Forty arm links a year need a cross wall. Each link has a long triangular window, with a closed box above it and another below. When the load hangs to one side, the link is twisted by up to 1.5 kNm, and the two boxes try to lean out of square where the window narrows. The wall must stop that and give the liners of both boxes an end to be welded to.

In mm, along from the link's inner pivot and up from its middle:
- Liners end at 444 along; the wall starts there.
- Side plates: inner faces 38.1 apart.
- Bottom strap: upper face at -46.
- Top strap: underside at 52 where the wall starts, falling 0.29 per mm.
- The wall goes in before the top strap does.

The wall has to hold four sides at right angles, so it is one plain, unpierced plate: 4.76 mm S355, laser-cut, 38.1 wide and 96 high.

It stands on the bottom strap and is welded to it, to both side plates and to the ends of the liners. That ties upper and lower box together right behind the window's tip.

The height follows from the sloping top strap. At the wall's far face the strap's underside has come down to 50.6, and the wall ends at 50.0. The 0.7 mm left over means that the strap, which is fitted last and goes in between the side plates, comes flush with their edges without touching the wall.

The part in build123d (millimetres):

```python
"""Link bulkhead. Stands across both chords at the window's tip, and keeps them square when the elbow twists link 1.
Drawn lying down: its foot is at x = 0, its top at x = -96, and its face at z = 0 meets the liners"""

from build123d import *

STRAP = 4.76
HEAVY = 6.35
TUBE_W = 50.8
CHEEK_T = HEAVY
INSIDE = TUBE_W / 2 - CHEEK_T
BULKHEAD_H = 96


def block(x0, x1, y0, y1, z0, z1, mode=Mode.ADD):
    """In the open part, a box between these faces."""
    with Locations(((x0 + x1) / 2, (y0 + y1) / 2, (z0 + z1) / 2)):
        Box(abs(x1 - x0), abs(y1 - y0), abs(z1 - z0), mode=mode)


with BuildPart() as bulkhead:
    block(-BULKHEAD_H, 0, -INSIDE, INSIDE, 0, STRAP)

result = bulkhead.part
```
